- A robotic mower has a loose outer shell over its chassis. Two of these blocks stop the shell when the nose hits something.
- Datum: the lower edge of a flat plastic pad inside the shell, 22 mm wide and about 11.5 mm high. The block is carried here.
- Facing it, 16.25 mm behind, is a flat butt on the chassis, 20 mm wide. It starts 2 mm above the datum and reaches higher than the pad.
- The first 4 mm of shell travel must stay free, so that sensors feel a light touch.
- Other hard parts meet after about 9 mm of travel.
- Worst blow: 11 kg of chassis at 0.5 m/s. The shell's springs take some of it, which leaves about 0.6 J for each block.
- Outdoors, wet, -10 to 50 °C.
- 40,000 a year.

The gap of 16.25 mm less 4 mm of free travel leaves room for a block 12 mm thick. It meets the butt after 4.25 mm.

On the pad I use 20 x 11 mm with 2 mm corners. The butt covers about 9.5 mm of that height, so some 190 mm² works. In EPDM of 50 Shore A, I estimate that 0.6 J squeezes the block by about 4.6 mm, or 38 %, with a peak near 330 N. The shell then stops at 8.8 mm, just before the hard parts meet. That margin is thin, so a full-speed test must confirm it.

EPDM stands weather and ozone. The shape is the same through its thickness, so a steel-rule die cuts it from self-adhesive sheet. The adhesive holds it, since a blow only presses it against its pad.

CAD program (FreeCAD, mm):

```python
"""Buffer. Its origin lies in the middle of the glued face, 6 mm above the pad's lower edge; y runs along its height, and z toward the butt."""

import FreeCAD as App
import Part
from FreeCAD import Vector

BUFFER = (20, 11, 2)
BUFFER_T = 12

w, l, r = BUFFER
buffer = Part.makeBox(w, l, BUFFER_T, Vector(-w / 2, -l / 2, 0))
buffer = buffer.makeFillet(r, [e for e in buffer.Edges if e.BoundBox.ZLength > BUFFER_T / 2])

result = buffer
Part.show(result)
```
